Grease and dirt from a guide rail on top of a horizontal beam must not fall on mouldings or into the mould below. This part catches them.

- The beam is 150 mm wide, with a flat underside and 5 mm steel walls. Origin: its tip end, on its middle line; y points outwards, away from the robot's arm.
- Cover the beam from its tip to 2,500 mm, and on the outer side at least 180 mm from the middle line.
- Inwards, moving parts pass 112 mm from the middle line; stay within 105.
- Two pads stick out 10 mm below the beam, 150 mm wide and 70 long, centred at 60 and 1,320 mm. They must stay free.
- An end cover begins 8 mm ahead of the tip. With its screws it reaches 6 mm below the beam; it ends 78 mm outwards, and inwards it runs on across the robot.
- The beam moves at 1.5 m/s and stops hard.
- Removable from below. 30 a year.

The tray carries almost nothing, but it is long and must not rattle. I bend it from 2 mm S235 sheet, with a 22 mm lip along each side that stiffens it and holds the grease. It is 2,535 mm long.

It reaches 200 mm outwards from the beam's middle and only 90 inwards, which leaves 22 mm to the moving parts. The floor lies flat against the beam, so short screws from below hold it: seven M5 button screws, spread along the length. Their holes in the tray are 5.5 mm wide, and I ask the beam's designer for M5 threads at the same places: 32 mm outwards at 135, 685, 1,225, 1,395 and 1,932 mm from the tip, and 32 mm inwards at 1,932 and 2,410 mm.

The pads stand lower than the floor, so each comes through a window of 76 x 156 mm, with 3 mm to spare all round. The floor and both lips run on past it and keep the sheet straight there.

Notches open to the inner side would be plainer, but they let grease through. At the middle pad 76 mm of the beam's inner side would lie open under the rail, and grease on the floor could slide off the cut edges. At the tip the notch would run on to the tray's end and leave the first 98 mm covered only from 81 mm outwards. With the windows, the floor and the inner lip start at 0 mm, 8 mm behind the end cover; only from 81 mm outwards does the tray run on, 20 mm further, beside the cover.

A bead of grease-resistant sealant closes the 3 mm gap round each pad. Another crosses the floor from lip to lip at each end, at the tip in line with the beam's end, and dams it. The beads are cut when the tray comes off, and laid anew when it goes back.

Laser cutting makes the windows, the notch for the end cover and the holes in the flat, and two bends finish the part before painting.

The part in CadQuery (millimetres):

```python
"""Far tray. x runs from the beam's tip, at x = -2560, toward its root; y = 0 is the beam's middle line; z = 0 is the tray's underside, 2 mm below the beam."""

import cadquery as cq

TWIN_W, TWIN_TIP = 150, -2560
PADS = (-2500, -1240)
PAD_L = 70
DRIP_X, DRIP_T, DRIP_LIP, DRIP_IN, DRIP_OUTS = (-2580, -45), 2, 22, 90, (310, 200)  # both ends along x, thickness, height of the lips; then the reach inwards and outwards from the beam's middle line (this tray takes the second, 200)
HOLES = [(-2425, 32), (-1875, 32), (-1335, 32), (-1165, 32), (-628, 32), (-628, -32), (-150, -32)]  # M5 button screws into the beam


def slab(x0, x1, y0, y1, z0, z1):
    return cq.Workplane("XY").box(x1 - x0, y1 - y0, z1 - z0, centered=False).translate((x0, y0, z0))


r = 2  # inside radius of the bends
out = DRIP_OUTS[1]

tray = slab(*DRIP_X, -DRIP_IN, out, 0, DRIP_LIP).edges("|X and <Z").fillet(r + DRIP_T)
inside = slab(*DRIP_X, -DRIP_IN + DRIP_T, out - DRIP_T, DRIP_T, DRIP_LIP).edges("|X and <Z").fillet(r)
tray = tray.cut(inside)

tray = tray.cut(slab(DRIP_X[0], TWIN_TIP, -DRIP_IN, TWIN_W / 2 + 6, 0, DRIP_LIP))  # room for the end cover
for pad in PADS:  # a window round each pad; sealant fills the 3 mm gap
    tray = tray.cut(slab(pad - PAD_L / 2 - 3, pad + PAD_L / 2 + 3, -TWIN_W / 2 - 3, TWIN_W / 2 + 3, 0, DRIP_T))

tray = tray.cut(cq.Workplane("XY").pushPoints(HOLES).circle(5.5 / 2).extrude(DRIP_T))

result = tray
```
